- Job: upper plate of a round vial rack. It keeps 30 vials upright, and the whole rack hangs from it when carried.
- Datum: the rack's axis; angles from the locking pin.
- Vials: 27.5 mm across, on a 178 mm radius, every 12° from 0°. They are put in and taken out from above.
- Supports from below: seven posts 8 mm across with M3 threads. Six stand on a 158 mm radius, every 60° from 6°; one on a 49 mm radius at 148°.
- Centre boss: 20 mm across where it passes through.
- Locking pin: 10 mm across, on a 38.5 mm radius, pulled out upward.
- Carrying handle: two M4 threads, 50 mm either side of the axis, at 90° and 270°.
- Load: 3.1 kg full rack, about 30 N.
- Solvent splashes and daily wiping.
- 150 needed yearly.

This plate is lifted by hand many times a day, so weight settles the material. In 2 mm 5052 aluminium it weighs about 0.56 kg; steel would weigh 1.6 kg. Left bare, it bears solvents and wiping.

The vial holes are 28.5 mm, which gives each vial 0.5 mm all round. Vials 37.2 mm apart then leave 8.7 mm of metal between holes. The disc is 396 mm across, so 5.7 mm remains outside them.

It is laser-cut in one setting, so all 30 holes share one centre. The seven 3 mm support holes are reamed for clinch studs, which leave the upper face without screw heads. The centre hole is 20.2 mm, close round the boss. The pin's hole is 14 mm, so the pin passes without touching. A 0.3 mm chamfer takes the sharpness off the rim. The vial holes and the pin's hole have the same chamfer on both faces, because the laser's sharp edges can cut fingers when the plate is wiped. That leaves 8.1 mm of flat face between vial holes, and 1.4 mm of straight wall in each. The other holes stay square, since the boss, the handle and the studs cover their edges.

CAD program (build123d, mm):

```python
"""Top disc."""

import math
from build123d import *

UP = (0, 0, 1)
ON_BASE = (Align.CENTER, Align.CENTER, Align.MIN)
CUT = Mode.SUBTRACT
CLEAR = {2.5: 2.9, 3: 3.4, 4: 4.5, 6: 6.6}  # clearance holes for metric screws, by thread size
EDGE_BREAK = 0.3  # chamfer on the rim and the open holes; the disc is too large to tumble
VIALS, VIAL_R, DISC_R, DISC_T = 30, 178, 198, 2
VIAL_HOLE = 28.5
SPACER_R = 158
INNER_SPACER = (49, 148)
DOME_D = 20
PIN_R = 38.5
PIN_WINDOW = 14
HANDLE_SPAN = 100


def polar(r, angle):
    return r * math.cos(math.radians(angle)), r * math.sin(math.radians(angle))


def ring_of(r, count, start=0):
    return [polar(r, start + 360 * k / count) for k in range(count)]


def on_z(z, points):
    return [(x, y, z) for x, y in points]


def facing(at, way):
    """The place at a point whose z axis points that way."""
    return Plane(at, z_dir=way).location


def rods(points, way, d, length, mode=Mode.ADD):
    with Locations(*[facing(p, way) for p in points]):
        Cylinder(d / 2, length, align=ON_BASE, mode=mode)


def holes(points, way, d, depth):
    rods(points, way, d, depth, CUT)


SPACERS = [*ring_of(SPACER_R, 6, 180 / VIALS), polar(*INNER_SPACER)]
HANDLE_FEET = [(0, -HANDLE_SPAN / 2), (0, HANDLE_SPAN / 2)]


def rack_disc(broken):
    plate = Cylinder(DISC_R, DISC_T, align=ON_BASE)
    if broken:
        chamfer(plate.edges().filter_by(GeomType.CIRCLE), EDGE_BREAK)


broken = True

with BuildPart() as disc:
    rack_disc(broken)
    holes(on_z(0, ring_of(VIAL_R, VIALS, 180)), UP, VIAL_HOLE, DISC_T)
    holes([(0, 0, 0)], UP, DOME_D + 0.2, DISC_T)
    holes([(PIN_R, 0, 0)], UP, PIN_WINDOW, DISC_T)
    holes(on_z(0, HANDLE_FEET), UP, CLEAR[4], DISC_T)
    holes(on_z(0, SPACERS), UP, 3, DISC_T)
    if broken:  # both faces of the vial holes and the pin's hole; the other holes are covered
        chamfer([e for e in disc.edges().filter_by(GeomType.CIRCLE) if round(2 * e.radius, 3) in (VIAL_HOLE, PIN_WINDOW)], EDGE_BREAK)

result = disc.part
```
